- Job: hold the upper end of a vertical ball screw in a slim pipetting module, and the top of the guide rod beside it.
- Datum: the screw's axis, and the face on which the lower bearing's flange bears from below.
- Bearings: two, Ø8 x 4, with flanges Ø9.5 x 0.9 facing outward. Their inner rings are clamped over 8.3 mm in all. A wave washer, Ø9.8 and 0.5 high when fitted, goes under the upper flange.
- Guide rod: Ø3, 15 mm to the right, ending 4.5 above the datum. A rubber ring of Ø5 x 1 round it stops the carriage, whose top comes to 0.4 below the datum.
- Frame: a 1 mm aluminium wall, 3.4 behind the axis, with a hollow that reaches 5.6 behind the screw's axis, centred on it, 8.24 wide at the mouth and 5.7 at the floor. The cover lies 3.4 in front, with a like hollow.
- Free width: 12.3 left, 19.7 right.
- Thrust: 108 N at most, either way in handling.
- Dry laboratory air; 1,000 a year.

The screw and rod must stay parallel, so one piece holds both, and its bearing bore and rod seat are reamed in one set-up. It is milled from 6061.

The clamped rings span 8.3 mm. Less two flanges and the washer, 6.0 mm remain for the body between them. Round the Ø8 bore stands a Ø10 boss, which leaves a 1 mm wall and carries the whole Ø9.8 washer. The boss reaches into the hollows; the rest is a flat bar against the frame wall. The two blends behind the boss are 1 mm, so that they end 4.08 mm from the axis, inside the hollow's mouth, which ends at 4.12. At 2.1 mm, like the two in front, they would end at 4.49, and the mouth's edges would hold the bar 0.03 mm off the wall.

At the rod the bar rises to 7.2 mm, so that the blind seat keeps a roof. A Ø4.9 recess, 0.6 deep, grips the rubber ring and lets it stand out 0.4.

Two 2.5 mm dowels, 9.8 mm either side of the screw, take the thrust. With bevelled ends they bear on 0.75 mm of the thin wall: 108 / (2 x 2.5 x 0.75) = 29 MPa. Two M1.6 screws from behind pull the block home and keep it from tipping, for the thrust acts 3.8 mm in front of where the dowels bear: 108 x 3.8 = 410 N mm. The screws sit 3 mm from the block's lower and upper edges, so each holds 410 / (2 x 3) = 68 N, or 54 MPa on its 1.27 mm², which a steel screw bears easily.

CAD program (OpenSCAD, mm):

```openscad
// Bearing block.

$fn = 96;
eps = 0.01;

WIDTH = 75;
THICK = 13;
PITCH = 9;  // tip pitch of an ANSI/SLAS 4 plate with 96 wells
FACE = 4.4;
NOZZLE_X = 26.5;
DRIVE_X = NOZZLE_X + PITCH;
LEAD_IN = 0.3;
WALL = 1;
INNER = FACE - WALL;
M1_6 = [1.6, 0.35];
COVER_TAP = 3.7;
DOWEL_D = 2.5;
DOWEL_TIGHT = DOWEL_D - 0.02;  // where a dowel is pressed in
BEARING_D = 8;
BEARING_W = 4;
BEARING_LIP = 0.9;
BEARING_SHIM = [6, 3, 0.3];
BEARING_WAVE = [9.8, 8.1, 0.5];
HOUSING_Z = 107.5;
HOUSING_BOSS = 10;
HOUSING_LEFT = 23.6;
HOUSING_POST = 7.2;
SHOULDER_Z = HOUSING_Z - BEARING_LIP;
LOCKNUT_Z = SHOULDER_Z + 2 * BEARING_W + BEARING_SHIM[2];
HOUSING_H = LOCKNUT_Z - BEARING_LIP - BEARING_WAVE[2] - HOUSING_Z;
HOUSING_SCREWS = [-6.4, 6.4];
HOUSING_DOWELS = [-9.8, 9.8];
GUIDE_X = 50.5;
GUIDE_D = 3;
GUIDE_SEAT = 4.9;
GUIDE_REACH = GUIDE_X - DRIVE_X;
SLIDER_Y = 3.1;
POST_R = 3.1;
CORNER_R = 2.1;
BACK_R = 1;  // behind the boss, where the blends must end inside the hollow's mouth
BUFFER_SEAT = [4.9, 0.6];
END_R = 0.5;

function arc(centre, r, from, to) =
    let (n = ceil(abs(to - from) / 360 * $fn))
    [for (i = [0:n])
        let (a = from + (to - from) * i / n)
        centre + r * [cos(a), sin(a)]];

// The front of a round boss, from left to right, blended into a bar's face at -y.
function boss_front(boss, y, r) =
    let (
        v = y + r,
        u = sqrt(pow(boss / 2 + r, 2) - v * v),
        a = atan2(v, u)
    )
    concat(
        arc([-u, -v], r, 90, a),
        arc([0, 0], boss / 2, 180 + a, 360 - a),
        arc([u, -v], r, 180 - a, 90)
    );

// A stepped hole along +z from [diameter, depth] pairs, with a 45 degree mouth.
module hole(steps, mouth = 0) {
    first = steps[0][0] / 2;
    last = len(steps) - 1;
    rotate_extrude()
        polygon(concat(
            [[0, -eps], [first + mouth, -eps], [first + mouth, 0]],
            mouth > 0 ? [[first, mouth]] : [],
            [for (i = [0:last]) each [
                [steps[i][0] / 2, steps[i][1]],
                [i < last ? steps[i + 1][0] / 2 : 0, steps[i][1]]
            ]]
        ));
}

// The tap drill.
function core(thread) = thread[0] - thread[1];

// The steps of a blind tapped hole.
function blind(thread, depth) =
    [[thread[0], depth], [core(thread), depth + 1.6 * thread[1]]];

// The steps of a blind reamed hole.
function reamed(d, depth) = [[d, depth], [d - 0.2, depth + 0.6]];

// A bar in plan, blended into a round boss on the screw's axis.
module housing_plan() {
    left = HOUSING_LEFT - DRIVE_X + END_R;
    right = GUIDE_REACH + POST_R - END_R;
    front = -SLIDER_Y + END_R;
    back = INNER - END_R;
    polygon(concat(
        arc([left, front], END_R, 180, 270),
        boss_front(HOUSING_BOSS, SLIDER_Y, CORNER_R),
        arc([right, front], END_R, 270, 360),
        arc([right, back], END_R, 0, 90),
        [for (p = boss_front(HOUSING_BOSS, INNER, BACK_R)) -p],
        arc([left, back], END_R, 90, 180)
    ));
}

difference() {
    linear_extrude(HOUSING_POST) housing_plan();

    translate([-WIDTH, -THICK, HOUSING_H])
        cube([WIDTH + GUIDE_REACH - POST_R, 2 * THICK, HOUSING_POST]);

    // bearing bore
    hole([[BEARING_D, HOUSING_H]], mouth = 0.2);
    translate([0, 0, HOUSING_H])
        mirror([0, 0, 1])
            hole([[BEARING_D, 1]], mouth = 0.2);

    // guide and its buffer
    translate([GUIDE_REACH, 0, 0]) {
        hole([BUFFER_SEAT]);
        translate([0, 0, BUFFER_SEAT[1]])
            hole(reamed(GUIDE_D, GUIDE_SEAT - BUFFER_SEAT[1]), mouth = LEAD_IN);
    }

    for (dx = HOUSING_SCREWS)
        translate([dx, INNER, HOUSING_H / 2])
            rotate([90, 0, 0])
                hole(blind(M1_6, COVER_TAP));

    for (dx = HOUSING_DOWELS)
        translate([dx, INNER, HOUSING_H / 2])
            rotate([90, 0, 0])
                hole([[DOWEL_TIGHT, INNER + SLIDER_Y + eps]], mouth = 0.2);
}
```
